Two lifting actuators in a cleaning robot have an eye at each end, and three of the four eyes are each pinned between two of these pieces. A further pair carries the pivots of a trailing tool.

Requirements, measured from the surface of the plate that the piece stands on:

- Pin or M8 screw: 8 mm, its centre at 26 mm.
- Actuator eye: 20 mm wide, reaching 11 mm past the pin centre; it tilts a few degrees.
- The plates are 5 or 8 mm thick, with slots 14.2 mm long and 5.2 to 6 mm wide.
- Actuator load: 600 N peak on a pair.
- Tool pivot: up to 575 N along the pin on one piece, if the tool snags.
- Spray and detergent.
- 2,400 a year, all alike.

At 2,400 a year one flat shape should serve every place, so this is a laser-cut piece of 5 mm S235 without bends.

The actuator is the easy case: 300 N on an 8.3 mm hole in 5 mm plate is 7 MPa. The snagged tool decides the foot, because it bends the piece across its thickness. 575 N at 26 mm is 15 N m. On a foot 28 mm wide and 5 mm thick that gives 128 MPa, which S235 carries. Above the foot the sides draw in to a rounded head, 11 mm above the hole's centre.

A tab 14 mm wide and 4 mm long drops into the slot and locates the piece for welding. It ends inside even the 5 mm plate. The eye is cut with the outline, 0.3 mm wider than the pin. Each pair is welded on a straight 8 mm rod through both eyes, with a spacer between the pieces, so the pin passes both without binding. The piece is powder coated with its weldment, its eye plugged: the rod lets two eyes lie up to 0.3 mm out of line, which leaves no room for a coat that narrows each by some 0.16 mm. The bare eye is greased against the spray when its pin or screw goes in.

The model, in build123d:

```python
"""Lug. Stands on y = 0."""

import math
from build123d import *

T = 5
LUG_H = 26
LUG_W = 28
PIN_D = 8


def sin(a):
    return math.sin(math.radians(a))


def tan(a):
    return math.tan(math.radians(a))


def rounded(points):
    """A face through corners (x, y) or (x, y, radius)."""
    corners, spans = [Vector(p[0], p[1]) for p in points], []
    for k, (p, c) in enumerate(zip(points, corners)):
        a, b = (corners[k - 1] - c).normalized(), (corners[(k + 1) % len(corners)] - c).normalized()
        r, half = p[2] if len(p) > 2 else 0, a.get_angle(b) / 2
        spans.append((c + a * r / tan(half), c + (a + b).normalized() * (r / sin(half) - r), c + b * r / tan(half)) if r else (c,))
    edges = []
    for span, after in zip(spans, spans[1:] + spans[:1]):
        if len(span) == 3:
            edges.append(Edge.make_three_point_arc(*span))
        if (after[0] - span[-1]).length > 1e-6:
            edges.append(Edge.make_line(span[-1], after[0]))
    return upward(Face(Wire(edges)))


def upward(face):
    return face if face.normal_at().Z > 0 else -face


def pad(face, z0, z1, plane=Plane.XY, mode=Mode.ADD):
    """Extrudes a sketch on that plane from z0 to z1."""
    extrude(plane.offset(z0) * face, z1 - z0, dir=plane.z_dir, mode=mode)


def pegs(points, d, z0, z1, plane=Plane.XY, mode=Mode.ADD):
    add([Solid.make_cylinder(d / 2, z1 - z0, Plane(plane.from_local_coords((*p, z0)), plane.x_dir, plane.z_dir)) for p in points], mode=mode)


def holes(points, d, z0, z1, plane=Plane.XY):
    pegs(points, d, z0, z1, plane, Mode.SUBTRACT)


def tab(x, z, w, h=T - 1):
    return [(x + w / 2, z), (x + w / 2, z + h), (x - w / 2, z + h), (x - w / 2, z)]


LUG_TAB = 14

with BuildPart() as p:
    pad(rounded([(-LUG_W / 2, 0), (-11, LUG_H + 11, 10), (11, LUG_H + 11, 10), (LUG_W / 2, 0), *tab(0, 0, LUG_TAB, 1 - T)]), -T / 2, T / 2)
    holes([(0, LUG_H)], PIN_D + 0.3, -T, T)

result = p.part
```
